This bracket carries the right temple hinge of a pair of eyeglasses. Datum: the hinge screw's axis at mid-height, x outward, y forward, z up.

The rim's back, 2.0 mm wide, is centred at (-1.9, 7.3, 0), faces 26 degrees rearward of outward and runs nearly upright; the rim is 1.3 mm thick. The temple turns on a lug 1.04 mm thick with a 1.25 mm nose radius and a flat outer side at x = 1.65. The temple's housing is 4 mm high and reaches from x = -1.3 to 2.5. Its front face is sprung forward with 11 N and rests at y = -1.5.

The temple must snap open and shut, fold 86 degrees and stop 12 degrees past open. Screw: M1.4 x 0.3, 3 mm long, head 2.0 by 0.8, from below, not standing proud. Worst load: 0.8 N outward, 130 mm behind the screw. Sweat. 40,000 yearly.

A curved bracket with a fork, a rim seat and a cam would take many cuts from bar, so it is metal injection moulded in 316 stainless, then drilled and tapped.

It is 4 mm high, like the housing. The front end butts on the rim's back and laps 0.8 mm over its front, for a laser weld. From there it turns rearward to the fork.

The 1.1 mm slot leaves two prongs of 1.45 mm. Their rear face is flat at 1.5 mm from the screw, and the inner corner, rounded to 0.6 mm, is the cam: it pushes the sprung housing back 0.37 mm in mid-fold, so the temple snaps to either side. The outer corner, rounded to 0.3 mm, is where the housing rocks past open. The slot's outer wall is slanted 12 degrees and meets the lug's flat side there.

The screw head sinks 0.8 mm into the lower prong. The upper one gives about four turns of thread.

The model, in CadQuery:

```python
"""Right end piece. Bracket from the rim to the hinge fork. The square prongs are the cam that snaps the temple open and shut."""

from math import cos, degrees, radians, sin, sqrt
import cadquery as cq

LENS_X, LENS_Z, TILT, WRAP = 36.2, 15.25, 9, 7
LENS_CURVE = 116
LENS_CENTRE = cq.Vector(0, 0, LENS_CURVE)
LENS_SHAPE = [  # corner, its radius, radius of the side that follows it
    ((-26.6, 14), 7, 125), ((26.4, 13.5), 6.5, 45), ((22.5, -14.1), 6, 130), ((-20.5, -13.1), 10, 38)]
RIM_W = 2
RIM_T = 1.3
RIM_GAP = 0.1  # between the lens's edge and the rim
RIM_OUT = RIM_GAP + RIM_T
RIM_LAP, SEAT_GAP = 0.8, 0.02  # bridge and end pieces butt on the rim's outer edge and lap over its front
HINGE_SCREW = 1.4, 0.3, 3, 2, 0.8, 1.5  # M1.4 x 3, from below
HINGE_X, HINGE_Y, HINGE_Z, SPLAY = 66.2, -12.8, 24.2, 6
FLEX = 12  # sprung travel past open
KNUCKLE, HINGE_OUT = 1.5, 2.5
CAM_R, HEEL_R = 0.6, 0.3  # the corners that lift the housing as the temple folds and flexes
END_H, END_EDGE = 4, 0.25
END_OUTER, END_OUTER_R = [(HINGE_OUT, 0.8), (1.1, 7.6), (-3.5, 9.8)], 4
END_INNER, END_INNER_R = [(-4.5, 6.9), (0, 6.2), (0, 0)], 2.5
FORK_W, FORK_AHEAD = 1.1, 1.4
HEAD_POCKET, HEAD_SUNK = 2.1, 0.8
LUG_R = 1.25
LUG_HEEL = 1.65


def lens_place():
    return (cq.Location((LENS_X, 0, LENS_Z), (1, 0, 0), 90 - TILT)
            * cq.Location((0, 0, 0), (0, 1, 0), -WRAP))


def hinge_place():
    return cq.Location((HINGE_X, HINGE_Y, HINGE_Z), (0, 0, 1), SPLAY)


def lens_edge():
    """The two arcs of the lens's edge next to the temple, clockwise on its sphere."""
    outline = cq.Workplane("XY").moveTo(*LENS_SHAPE[0][0])
    for (_, _, radius), (end, _, _) in zip(LENS_SHAPE, LENS_SHAPE[1:] + LENS_SHAPE[:1]):
        outline = outline.radiusArc(end, radius)
    shape = cq.Sketch().face(outline.wire().val())
    for corner, radius, _ in LENS_SHAPE:
        shape = shape.reset().vertices(cq.selectors.NearestToPointSelector((*corner, 0))).fillet(radius)
    edges = sorted(shape.reset().edges().vals(), key=lambda edge: edge.Center().x)[-2:]

    pole, arcs = LENS_CENTRE * 2, []
    for edge in edges:
        rays = [edge.positionAt(u) - pole for u in (0, 0.5, 1)]
        points = [pole + ray * (pole.Length / ray.Length) ** 2 for ray in rays]  # on the sphere, still tangent arcs
        if points[0].cross(points[2]).z > 0:
            points.reverse()
        arcs.append(cq.Edge.makeThreePointArc(*points))
    return arcs


def across(path):
    """The plane across the lens's edge: x out of the lens, y toward the eye."""
    start, along = path.positionAt(0), path.tangentAt(0)
    return cq.Plane(origin=start, xDir=(LENS_CENTRE - start).cross(along), normal=along)


def rim_seat():
    """The room that the end piece leaves for the rim."""
    lap, out = RIM_OUT - RIM_LAP, RIM_OUT + SEAT_GAP
    front = -RIM_W / 2 - SEAT_GAP
    section = [
        (lap - 2 * RIM_W, -2 * RIM_W), (lap, -2 * RIM_W), (lap, front), (out, front),
        (out, front + 2 * RIM_W), (lap, front + 2 * RIM_W), (lap, 2 * RIM_W), (lap - 2 * RIM_W, 2 * RIM_W)]
    seat = cq.Workplane("XY")
    for arc in lens_edge():
        plane = across(arc)
        centre = plane.toLocalCoords(arc.arcCenter())
        seat = seat.union(
            cq.Workplane(plane)
            .polyline(section)
            .close()
            .revolve(degrees(arc.Length() / arc.radius()), (0, LENS_CURVE), (centre.x, centre.y))
        )
    return seat.val()


def fork_slot():
    """Room for the lug. Its outer wall is slanted, and stops the lug's heel at full flex."""
    def wall(y):
        return (LUG_HEEL - y * sin(radians(FLEX))) / cos(radians(FLEX))

    return (
        cq.Workplane("XY", origin=(0, 0, -FORK_W / 2))
        .polyline([
            (-HINGE_OUT, -KNUCKLE), (wall(-KNUCKLE), -KNUCKLE),
            (wall(FORK_AHEAD), FORK_AHEAD), (-HINGE_OUT, FORK_AHEAD)])
        .close()
        .extrude(FORK_W)
        .edges(cq.selectors.NearestToPointSelector((wall(FORK_AHEAD), FORK_AHEAD, 0)))
        .fillet(LUG_R)
    )


thread, *_, clear = HINGE_SCREW
bottom = cq.Workplane("XY", origin=(0, 0, -END_H / 2))

# the knuckle runs into the inner side through a hollow of its own radius
end = (
    bottom
    .moveTo(0, KNUCKLE * sqrt(3))
    .radiusArc((-KNUCKLE / 2, KNUCKLE * sqrt(3) / 2), KNUCKLE)
    .radiusArc((-KNUCKLE, 0), -KNUCKLE)
    .lineTo(-KNUCKLE, -KNUCKLE)
    .lineTo(HINGE_OUT, -KNUCKLE)
    .lineTo(*END_OUTER[0])
    .lineTo(*END_OUTER[1])
    .lineTo(*END_OUTER[2])
    .lineTo(*END_INNER[0])
    .lineTo(*END_INNER[1])
    .close()
    .extrude(END_H)
)
for corner, radius in (
    (END_OUTER[1], END_OUTER_R), (END_INNER[1], END_INNER_R),
    ((-KNUCKLE, -KNUCKLE), CAM_R), ((HINGE_OUT, -KNUCKLE), HEEL_R),
):
    end = end.edges(cq.selectors.NearestToPointSelector((*corner, 0))).fillet(radius)
end = end.faces("|Z").edges().fillet(END_EDGE)

end = end.cut(cq.Workplane(obj=rim_seat().moved(hinge_place().inverse * lens_place())))
end = end.cut(fork_slot())

# screw: head pocket, clearance in the lower prong, thread in the upper
for diameter, depth in (HEAD_POCKET, HEAD_SUNK), (clear, END_H / 2), (thread, END_H):
    end = end.cut(cq.Workplane("XY", origin=(0, 0, -END_H / 2)).circle(diameter / 2).extrude(depth))

result = end
```
